Three Hall sensors at the back of a servo motor read a small ring magnet, and the magnet needs a carrier on the shaft. Measure backward from the rear face of the tachogenerator's rotor, which sits on the same 19.98 mm shaft seat. The sensor board occupies 8 to 9.6 mm and has a 33 mm hole. The ring is 46 mm outside, 30.1 mm inside and 3.5 mm thick. Its poled face must stand at 12.5 mm, looking at the board, and it is bonded at a set angle to the shaft's key. The key is 6 mm wide and stands 2.5 mm above the seat. The seat ends at 18 mm. Beyond it an M16 nut on a 24 mm washer has to clamp both the carrier and the tachogenerator's rotor. Speed reaches 1,500 rpm, and torque is negligible. Yearly need: 400.

The nut's force has to reach the tachogenerator's rotor through the board, so the carrier is also a spacer. A 30 mm sleeve passes the board's 33 mm hole with 1.5 mm to spare all round and bears on the rotor.

At the rear it widens into a 46 mm disc, 3 mm thick. The ring slips over the sleeve and is bonded to the disc's front face at 16 mm, which puts its poles at 12.5 mm. That leaves 2.9 mm to the board for the sensors.

The whole piece is 19 mm long. It overhangs the shaft's seat by 1 mm, so the nut clamps it and never bottoms on the shoulder.

I turn it from free-cutting steel. Steel also closes the ring's flux behind the poles, which aluminium would not. A broached keyway, 2.8 mm deep, fixes the angle.

The model, in CadQuery:

```python
"""Magnet hub.

X runs backward along the shaft; the rear face of the tachogenerator's rotor lies at x = 171.
"""

import cadquery as cq

LEAD_IN = 0.5
SLIP_FIT = 0.04
SENSOR_SEAT_D = 20
SENSOR_KEY_W, SENSOR_KEY_HUB = 6, 2.8
BRACKET_END = 150
REGISTER_H = 7
TACHO_X = BRACKET_END + REGISTER_H
TACHO_W = 14
POLE_RING_D = 46
POLE_RING_X = 183.5
POLE_RING_T = 3.5
MAGNET_HUB_D, MAGNET_HUB_END = 30, 190

x, disc = TACHO_X + TACHO_W, POLE_RING_X + POLE_RING_T
hub = (
    cq.Workplane("XY")
    .polyline([
        (x, SENSOR_SEAT_D / 2 + LEAD_IN),
        (x, MAGNET_HUB_D / 2 - LEAD_IN),
        (x + LEAD_IN, MAGNET_HUB_D / 2),
        (disc, MAGNET_HUB_D / 2),
        (disc, POLE_RING_D / 2),
        (MAGNET_HUB_END, POLE_RING_D / 2),
        (MAGNET_HUB_END, SENSOR_SEAT_D / 2),
        (x + LEAD_IN, SENSOR_SEAT_D / 2),
    ])
    .close()
    .revolve(360, (0, 0, 0), (1, 0, 0))
)

# The keyway of a hub, across the shaft.
keyway_h = SENSOR_SEAT_D / 2 + SENSOR_KEY_HUB
keyway = (
    cq.Workplane("YZ")
    .center(0, keyway_h / 2)
    .rect(SENSOR_KEY_W + SLIP_FIT, keyway_h)
    .extrude(MAGNET_HUB_END)
)

result = hub.cut(keyway)
```
